The load bed of our carrier is a 2 mm steel tray, much wider than the two lengthwise beams under it. It needs short arms reaching out from those beams to hold up its edges.

The beams are 30 mm square tube. Measured from the machine's centre line, their outer faces are at 183 mm. The tray's turned-down edge has its inner face at 386 mm, and its bend begins at 384 mm. The tray rests on the beams' tops, so the arms must be level with them. The body's cover touches the beams' undersides, which leaves 30 mm of height.

When crates are tipped on from the side, one arm may carry 1,000 N at its tip. It is welded to beam and tray, and works outdoors. There are five identical places on each machine, so 500 a year.

Tray above and cover below leave exactly 30 mm, the height of the beams, so a 30 mm square tube fills the space and needs no packing.

The arm runs from the beam's face at 183 mm to 384 mm, where the tray's bend begins. It is therefore 201 mm long and touches only flat sheet.

With 1,000 N at the tip, the moment at the beam is 201 N m. A 30 x 30 x 2 mm tube has a section modulus of about 1,960 mm³, which gives roughly 103 MPa. S235 yields at 235 MPa, so there is more than a factor of two for rough loading. The 2 mm wall also matches the tray's thickness, which makes the welds between them easy to set.

Both ends are sawn square from stock, with no holes. The arm has no wrong way round in the welding jig.

CAD program (CadQuery, mm):

```python
"""Outrigger. z runs outward along the tube's axis, from 0 at the beam's face, 183 mm from the machine's centre line."""

import cadquery as cq

LIP_X = 168
DECK_T = 2
DECK_X = 390
BEARER = 30
BEARER_WALL = 2
OUTRIGGER_FROM = LIP_X + BEARER / 2
OUTRIGGER_L = DECK_X - 3 * DECK_T - OUTRIGGER_FROM
size = BEARER
wall = BEARER_WALL
length = OUTRIGGER_L

result = (
    cq.Workplane("XY")
    .rect(size, size)
    .extrude(length)
    .edges("|Z")
    .fillet(wall)
    .cut(cq.Workplane("XY").rect(size - 2 * wall, size - 2 * wall).extrude(length))
)
```
